The glass disc of an encoder needs a spindle that is clamped to the motor's shaft at any angle, and set from behind.

Datum: the floor of a bore in the motor shaft's tail, z rearward.
- That bore: 6 mm across, 3.5 mm deep, with an M3 thread beyond it, 7 mm deep.
- Two bearings, 6 mm bore and 5 mm wide, at z = 5.1 to 10.1 and 14.1 to 19.1. A 0.7 mm snap ring for a 5.7 mm groove holds the front one.
- Around the spindle: a 10.5 mm hole at z = 19.1 to 20.1, an 18 mm hole to z = 21.1, and a circuit board with a 10.6 mm hole at z = 29.3 to 30.5.
- Glass disc: bore 10 mm, 1 mm thick, front face at z = 22.35. It is centred by its track and glued with elastic adhesive, on its front face only; it must not be stressed up to 95 °C.
- A cover stands at z = 34.6.
- Up to 5000 rpm, hardly any torque.
- 20,000 a year.

All diameters share one axis and run-out counts, so the spindle is turned from free-cutting 303 stainless bar and its journal ground.

It is hollow. An M3 screw passes a 3.4 mm hole and pulls the spindle against the floor of the motor's bore. Friction holds it, so any angle is possible. The screw's head sits 8 mm deep in a 6 mm counterbore. A slot 1.5 mm wide across the rear end takes a key that turns the spindle while the screw is loose.

The journal is 5.98 mm, a sliding fit in bearings and motor shaft, and ends at an 8 mm shoulder that touches only the inner ring. At the snap ring's groove 1.15 mm of wall remains.

The disc rests on a 14 mm flange. The stub through it is 9.6 mm, 0.2 mm free all round: room to centre the track, and for steel that grows more than glass. The stub ends at z = 32.1, within reach behind the board.

CAD program (build123d, mm):

```python
"""Encoder shaft. Hollow: a key in the slot turns it to the rotor's poles, at any angle, and the centre screw then clamps it."""

from build123d import *

FRAME_L = 103.5
BRACKET_T = 7.5
HOUSING_L = 44.5
BRACKET_Z = FRAME_L
HOUSING_Z = BRACKET_Z + BRACKET_T
COVER_Z = HOUSING_Z + HOUSING_L
STEP_CHAMFER = 0.3
M3_CLEAR = 3.4
SPIGOT_L = 4.2
ENCODER_BEARING = (6, 13, 5, 8.2)  # 686
ENCODER_BEARING_Z = (157, 166)
SEAT_PLAY = 0.02
SHAFT_END_Z = 155.4
TAIL_BORE_L = 3.5
ENCODER_CLIP = (5.7, 0.7, 1.1, 1.5)
CLIP_PLAY = 0.1
ENCODER_SHAFT_Z = SHAFT_END_Z - TAIL_BORE_L
NECK_D, STUB_END_Z, STUB_BORE, CENTRE_SCREW_Z, SETTING_SLOT = 8, 184, 6, 176, 1.5
LEAF_T = 0.3
DECK_H = 11
DECK_STEP = 1
DISC_BORE = 10
DISC_GAP = 0.35
DISC_SEAT_D, DISC_SEAT_T, DISC_PLAY = 14, 1.7, 0.4  # the disc's bore stands free of the stub, which grows more than glass
DETECTOR_T = 1
SENSOR_H = 0.9
LEAF_Z = COVER_Z + SPIGOT_L
ENCODER_Z = LEAF_Z + LEAF_T
DECK_Z = ENCODER_Z + DECK_H
DETECTOR_Z = DECK_Z + DECK_STEP
DISC_Z = DETECTOR_Z + DETECTOR_T + SENSOR_H + DISC_GAP
DOWN = (Align.CENTER, Align.CENTER, Align.MAX)


def half_section(points):
    """A section to revolve about z, from (r, z) points; a third number rounds that corner."""
    with BuildSketch(Plane.XZ) as section:
        area = sum(a[0] * b[1] - b[0] * a[1] for a, b in zip(points, [*points[1:], points[0]]))
        Polygon(*[p[:2] for p in (points if area > 0 else points[::-1])], align=None)
        for r, z, radius in (p for p in points if len(p) == 3):
            fillet(section.vertices().sort_by_distance((r, z, 0))[0], radius)
    return section.sketch


def ring_section(bore, outside, length, edge=0, z=0):
    """A ring's section, with its four edges chamfered."""
    with BuildSketch(Plane.XZ) as section:
        with Locations((bore / 2, z)):
            Rectangle((outside - bore) / 2, length, align=Align.MIN)
        if edge:
            chamfer(section.vertices(), edge)
    return section.sketch


def encoder_shaft_profile():
    """(r, z) from the end that goes into the motor's shaft: journal, neck, the disc's seat, and the stub that passes disc and board."""
    r, stub, c = (ENCODER_BEARING[0] - SEAT_PLAY) / 2, (DISC_BORE - DISC_PLAY) / 2, STEP_CHAMFER
    shoulder, seat, end = (z - ENCODER_SHAFT_Z for z in (ENCODER_BEARING_Z[1] + ENCODER_BEARING[2], DISC_Z, STUB_END_Z))
    return [(r - c, 0), (r, c), (r, shoulder), (NECK_D / 2, shoulder), (NECK_D / 2, seat - DISC_SEAT_T), (DISC_SEAT_D / 2, seat - DISC_SEAT_T), (DISC_SEAT_D / 2, seat),
            (stub, seat), (stub, end - c), (stub - c, end)]


ENCODER_GROOVE_AT = ENCODER_BEARING_Z[0] - ENCODER_CLIP[1] - ENCODER_SHAFT_Z

profile = encoder_shaft_profile()
end = profile[-1][1]
with BuildPart() as shaft:
    revolve(half_section([(0, 0), *profile, (0, end)]))
    revolve(ring_section(ENCODER_CLIP[0], DISC_SEAT_D, ENCODER_CLIP[1] + CLIP_PLAY, z=ENCODER_GROOVE_AT), mode=Mode.SUBTRACT)
    with Locations((0, 0, end)):
        CounterBoreHole(M3_CLEAR / 2, STUB_BORE / 2, STUB_END_Z - CENTRE_SCREW_Z, end)
        Box(DISC_BORE, SETTING_SLOT, SETTING_SLOT, align=DOWN, mode=Mode.SUBTRACT)

result = shaft.part
```
